After a stator is wound, each slot's mouth must be shut, or a wire could work out into the rotor's path, only 0.6 mm away.

The slot has a plastic liner, 196 long. Its two lips leave a gap of 2.4, and their inner faces lie 56.55 from the motor's axis. Just behind them the liner is 3.77 wide inside, and each leg leans outward by 5° from there. The part goes in from one end, past 43 mm² of copper that wants all the depth it can get. It then sits in resin at about 130 °C, in a field that alternates at 200 Hz. It carries only the push of the wires.

Thirty-six go into every motor, 54,000 a year.

In an alternating field the strip must not conduct, and it has to be stiff enough to be pushed in over 196 mm without buckling or softening later. A phenolic laminate, in a glass-cloth grade for class F, does both. It comes as strip with bevelled edges, and I only saw it to length.

It is 0.8 thick, which costs the copper little depth. The edges lean 5° to match the liner's legs, so the width grows from 3.68 at the lips to 3.82 behind. That covers the 2.4 gap by 0.64 on each side, and the strip can't fall through. I leave 0.05 to the lips and legs so it slides, and the resin fills that play. It is as long as the liner, so no wire is left uncovered at the ends.

CAD program (CadQuery, mm):

```python
"""Slot wedge. Shuts the slot's mouth; its edges are bevelled to the liner's legs."""

import math
import cadquery as cq

STACK_L = 190
SLOTS = 36
SLOT_R0 = 56
TOOTH = 5
LINER_T = 0.5
LINER_PROUD = 3
WEDGE_T = 0.8
RESIN = 0.05  # the play between iron, liner, wedge and wires, which the impregnation fills
LINING, LINER_L = RESIN + LINER_T, STACK_L + 2 * LINER_PROUD
WEDGE_X = SLOT_R0 + LINING + RESIN
SLOT_HALF_ANGLE = math.pi / SLOTS


def slot_half_width(x, inset=0.0):
    """Between two teeth with parallel flanks, for the slot that lies along x."""
    return x * math.tan(SLOT_HALF_ANGLE) - (TOOTH / 2 + inset) / math.cos(SLOT_HALF_ANGLE)


def slot_points(x0, x1, inset=0.0):
    a, b = slot_half_width(x0, inset), slot_half_width(x1, inset)
    return [(x0, -a), (x1, -b), (x1, b), (x0, a)]


result = (
    cq.Workplane("XY")
    .polyline(slot_points(WEDGE_X, WEDGE_X + WEDGE_T, LINING + RESIN))
    .close()
    .extrude(LINER_L)
)
```
